A 400 W servo turns a robot's forearm through a toothed belt, and it needs a mount that lets us tighten the belt. Zero is the forearm's axis on the housing's flat rear face.

The motor's axis is at (96, 45). Its 60 mm square body hangs in a pocket behind the face. It has a pilot of 50 mm, 3 mm deep, and four M5 screws on a 70 mm circle that come through its flange from behind. The housing has M5 threads at (114, 2), (82, 2) and (52, 62). The large pulley's hub, 45 mm in radius about zero, turns 5 mm above the face. A cover leaves room up to x = 128 and from y = -8 to 78.

The belt pulls with about 170 N at peak and needs at least 1 mm of adjustment each way. 120 a year.

The motor's screws come from behind, so the mount is a plate on the outside of the face with the motor's threads in it. At 6 mm it gives M5 six millimetres of thread.

Three slots, 5.5 wide with 3 mm of travel along x, take the housing's screws. The belt runs at 25° to x, so that changes its centre distance by 1.5 x cos 25° = 1.36 mm each way. The three screws grip with about 3 x 5 kN x 0.15 = 2.2 kN, far above the belt's pull.

The outline keeps inside the cover even when slid out, and its inner corner is cut away, more than 20 mm clear of the hub. Some threads are left with under 2 mm of edge, the price of that room. Stainless 304 needs no paint, which would wear and creep under the sliding, clamped faces. It is laser-cut, tapped and tumbled.

The part in CadQuery (millimetres):

```python
"""J4 motor plate."""

import cadquery as cq

CLEAR_5 = 5.5  # ISO 273
SERVO_60_PILOT, SERVO_60_PCD, SERVO_60_SCREW = 50, 70, 5  # J4
J4_MOTOR_AT = (96, 45)
J4_PLATE_SCREWS, J4_PLATE_T = [(114, 2), (82, 2), (52, 62)], 6

# corners (x, y, radius)
corners = [(68, -5, 6), (125, -5, 8), (125, 76, 7), (43, 76, 12), (43, 54, 5), (66, 44, 5)]

carrier = cq.Workplane("XY").polyline([(x, y) for x, y, _ in corners]).close().extrude(J4_PLATE_T)
for x, y, radius in corners:
    carrier = (
        carrier.edges("|Z")
        .edges(cq.selectors.NearestToPointSelector((x, y, J4_PLATE_T / 2)))
        .fillet(radius)
    )

# motor pilot and its tapped screw holes
carrier = (
    carrier.faces(">Z")
    .workplane(origin=(*J4_MOTOR_AT, 0))
    .hole(SERVO_60_PILOT + 0.3)
    .polarArray(SERVO_60_PCD / 2, 45, 360, 4)
    .hole(SERVO_60_SCREW)
)

# to tension the belt
carrier = (
    carrier.faces(">Z")
    .workplane(origin=(0, 0, 0))
    .pushPoints(J4_PLATE_SCREWS)
    .slot2D(3 + CLEAR_5, CLEAR_5)
    .cutThruAll()
)

result = carrier
```
